Thirty times a year, a below-elbow prosthesis needs a shell that carries its hand on the wearer's forearm, against skin and sweat, with 88 N across the wrist axis 135 mm ahead of the hand's wrist face. Measured from that face toward the elbow, a 31 mm wrist unit with a flat 14 mm from its axis is bonded in at 17 to 37 mm behind a turning 30 mm nut, its friction screw is adjusted through the side at 24.5 mm, and an end cup 62 to 64 mm across is bonded in at 146 to 160 mm. The limb ends at 108 mm and measures 65 mm across at 168 mm and 85 mm at the elbow, at 258 mm; on the outer side an M3 screw at 308.5 mm holds the cable sheath's guide, and the sheath's collar, 8 mm across and 8 mm long, brings 120 N just ahead of it.

The shell must follow one limb, so a mould would serve only once. It is printed in PETG, standing on its wrist end, then sanded and painted.

The nose is solid around the wrist unit, which enters from the front up to a sloping shoulder and is clocked by a flat. Behind it the wall is 4 mm. At 45 mm from the datum the outer radius is 29 mm, and 88 N × 180 mm gives about 1.8 MPa, which is low even across the layers.

Two wings run past the elbow to hold the shell on, and the brim is rounded to 1.4 mm for the skin. The collar lies in an open-topped lug with end walls of 2.6 and 3 mm, so the sheath lifts out. The lug's ramp and the seat's sloping shoulder print without support. A 6.4 mm side hole admits the key for the friction screw.

CAD program (CadQuery, mm):

```python
"""Socket. The forearm shell, with the seat of the wrist body and the sheath's lug."""

import math
import cadquery as cq

PLAY = 0.4  # between printed faces that pass each other
BIG = 100  # a cutter that runs right through
SHEATH_BORE = 5.4
NUT_T = 13
RING_SQUEEZED = 4
BODY_D, BODY_L, BODY_EDGE, BODY_AT = 31, 20, 1, NUT_T + RING_SQUEEZED
BODY_FLAT, BODY_STEP = 14, 2.5  # it goes in from the nose, clocked by a flat, up to a shoulder this wide
SET_AT, SET_ANGLE, SET_ACCESS = 24.5, 98, 6.4  # the hole in the socket that the key goes through
SOCKET = [(3, 0, 0, 18.5), (5.5, 0, 0, 21), (10, 0, 0, 23.3), (17, 0, 0.2, 25), (26, 0.4, 1.1, 26.3), (45, 1.2, 3.5, 29), (63, 1.7, 5, 31),
          (99, 2.2, 6.6, 33), (134, 2.6, 7.9, 34.5), (170, 3.4, 9.8, 36.6), (195, 3.8, 11.2, 38), (213, 4.2, 12.6, 39.2), (225, 5, 15.2, 41.4),
          (235, 6.4, 19.2, 45), (250, 7.4, 21.8, 46.6), (268, 8, 23.5, 46.5), (285, 8.4, 25, 44), (302, 8.8, 26.5, 39.5), (326, 9, 28, 34)]
SOCKET_WALL = 4
TRIM = [(231, 85), (231.5, 68), (235, 59.5), (245, 56.6), (262, 57), (279, 55.6), (298, 49), (311, 39), (316.5, 24), (314, 10), (303, -6), (298, -35)]  # side view of the brim
TRIM_SKEW, TRIM_PIVOT, BRIM_R = 5, (300, 8), 1.4  # the outer wing is the shorter
GLUE_GAP = 0.15
ANCHOR_X, ANCHOR_ANGLE, ANCHOR_OUT, ANCHOR_TILT, ANCHOR_PAD_D = 308.5, 100, 0.8, 11, 9
ANCHOR_HOLE = 3.4
TAB_T = 1.5
TAB_R = 2.7
TAB_OFFSET = 11
COLLAR_D, COLLAR_L, COLLAR_AT = 8, 8, -19
LUG_W, LUG_WALL, LUG_TOP, LUG_FOOT, LUG_RAMP, LUG_EDGE, LUG_ROLL = 13, 3, 3, -7.5, 8, 1.5, 16
ALONG_WRIST = cq.Location((0, 0, 0), (SET_ANGLE - 180, 0, 0)) * cq.Location((0, 0, 0), (0, 90, 0))  # Z toward the elbow, X along the set screw


def polar(r, angle):
    return r * math.cos(math.radians(angle)), r * math.sin(math.radians(angle))


def eased(rows, count):
    """Rows at even steps, on curves that pass through the given ones and never overshoot them."""
    steps = [math.hypot(b[0] - a[0], max(abs(v - u) for u, v in zip(a[1:5], b[1:5]))) for a, b in zip(rows, rows[1:])]
    rates = [[(v - u) / h for u, v in zip(a, b)] for a, b, h in zip(rows, rows[1:], steps)]
    slopes = [rates[0], *([2 * p * q / (p + q) if p * q > 0 else 0 for p, q in zip(a, b)] for a, b in zip(rates, rates[1:])), rates[-1]]
    out = []
    for i in range(count):
        s, k = i * sum(steps) / (count - 1), 0
        while k < len(steps) - 1 and s > steps[k]:
            s, k = s - steps[k], k + 1
        t, h = s / steps[k], steps[k]
        out.append([(1 + 2 * t) * (1 - t) ** 2 * a + t * (1 - t) ** 2 * h * p + t * t * (3 - 2 * t) * b + t * t * (t - 1) * h * q
                    for a, b, p, q in zip(rows[k], rows[k + 1], slopes[k], slopes[k + 1])])
    return out


def section(count, x, y0, y1, z0, z1, n):
    """A superellipse across X, through so many points."""
    points = []
    for k in range(count):
        c, s = polar(1, 360 * k / count)
        r = (abs(c) ** n + abs(s) ** n) ** (-1 / n)
        points.append(cq.Vector(x, (y0 + y1) / 2 + r * c * (y1 - y0) / 2, (z0 + z1) / 2 + r * s * (z1 - z0) / 2))
    half, step = count // 2, math.pi * (z1 - z0) / count
    sides = [(points[:half + 1], cq.Vector(0, 0, step)), (points[half:] + points[:1], cq.Vector(0, 0, -step))]
    return cq.Wire.assembleEdges(
        [cq.Edge.makeSpline(side, tangents=[up, -up], parameters=list(range(half + 1)), scale=False) for side, up in sides])


def skin(rows, stations=16, points=20):
    """A sculpted solid."""
    return cq.Solid.makeLoft([section(points, *row) for row in eased(rows, stations)])


def socket_rows(wall=0, first=0):
    return [(x, y - r + wall, y + r - wall, z - r + wall, z + r - wall, 2) for x, y, z, r in SOCKET[first:]]


def socket_section(x):
    """Centre and radius of the shell at x."""
    a, b = next((a, b) for a, b in zip(SOCKET, SOCKET[1:]) if x <= b[0])
    return [u + (v - u) * (x - a[0]) / (b[0] - a[0]) for u, v in zip(a[1:], b[1:])]


def socket_room():
    first, *rows, last = socket_rows(SOCKET_WALL, 4)
    return skin([(BODY_AT + BODY_L + BODY_STEP + 2, *first[1:]), *rows, (last[0] + 2, *last[1:])], 50)


def anchor():
    y, z, r = socket_section(ANCHOR_X)
    return (cq.Location((ANCHOR_X, y, z), (-ANCHOR_ANGLE, 0, 0))
            * cq.Location((0, 0, r + ANCHOR_OUT), (0, ANCHOR_TILT, 0)))


def brim_cutter():
    """All behind the trim line, which leaves a wing on each side of the elbow."""
    return (
        cq.Workplane("XZ")
        .spline(TRIM)
        .lineTo(360, TRIM[-1][1])
        .lineTo(360, TRIM[0][1])
        .close()
        .extrude(BIG, both=True)
        .rotate((*TRIM_PIVOT, 0), (*TRIM_PIVOT, 1), TRIM_SKEW)
    )


def lug_place():
    """On the sheath's line through its guide, Z square to the shell."""
    return anchor() * cq.Location((0, -TAB_OFFSET, TAB_T + TAB_R), (LUG_ROLL, 0, 0))


def sheath_lug():
    """Open on top, with a pocket for the collar and a ramp that prints without support."""
    front, back = COLLAR_AT - LUG_WALL, COLLAR_AT + COLLAR_L + LUG_WALL
    lug = (
        cq.Workplane("XZ")
        .polyline([(front - LUG_RAMP, LUG_FOOT), (back, LUG_FOOT), (back, LUG_TOP), (front, LUG_TOP)])
        .close()
        .extrude(LUG_W / 2, both=True)
        .edges()
        .filter(lambda e: e.Center().z > LUG_FOOT + 1)
        .fillet(LUG_EDGE)
    )
    for start, length, d in ((front - LUG_RAMP, BIG, SHEATH_BORE), (COLLAR_AT - PLAY, COLLAR_L + PLAY, COLLAR_D + PLAY)):
        lug = lug.cut(
            cq.Workplane("YZ", origin=(start, 0, 0))
            .center(0, LUG_TOP)
            .slot2D(2 * LUG_TOP + d, d, 90)
            .extrude(length)
        )
    return lug


def body_seat():
    """From the nose to a sloping shoulder, with a flat that begins past the stud's nut. Z is the wrist's axis."""
    r, end = BODY_D / 2 + GLUE_GAP, BODY_AT + BODY_L - BODY_EDGE
    seat = (
        cq.Workplane("XZ")
        .polyline([(0, 0), (r + BODY_EDGE + SOCKET[0][0], 0), (r, SOCKET[0][0] + BODY_EDGE), (r, end), (r - BODY_STEP, end + BODY_STEP),
                   (r - BODY_STEP, end + 3 * BODY_STEP), (0, end + 3 * BODY_STEP)])
        .close()
        .revolve(360, (0, 0), (0, 1))
    )
    flat = BODY_FLAT + GLUE_GAP
    beyond_flat = (
        cq.Workplane("XZ")
        .polyline([(flat, BODY_AT), (flat + BODY_STEP, BODY_AT - BODY_STEP), (flat + BODY_STEP, BIG), (flat, BIG)])
        .close()
        .extrude(BODY_D, both=True)
    )
    access = cq.Workplane("YZ", origin=(0, 0, SET_AT)).circle(SET_ACCESS / 2).extrude(BODY_D)
    return seat.cut(beyond_flat).union(access)


socket = (
    cq.Workplane(obj=skin(socket_rows(), 56))
    .cut(socket_room())
    .cut(brim_cutter())
    .edges()
    .filter(lambda e: e.BoundingBox().xmin > TRIM[0][0] - 15)
    .fillet(BRIM_R)
)
socket = socket.union(cq.Workplane(obj=sheath_lug().val().moved(lug_place())))

anchor_plane = cq.Plane(anchor())
socket = socket.union(cq.Workplane(anchor_plane).circle(ANCHOR_PAD_D / 2).extrude(-3))
socket = socket.cut(cq.Workplane(anchor_plane).cylinder(16, ANCHOR_HOLE / 2))

result = socket.cut(cq.Workplane(obj=body_seat().val().moved(ALONG_WRIST)))
```
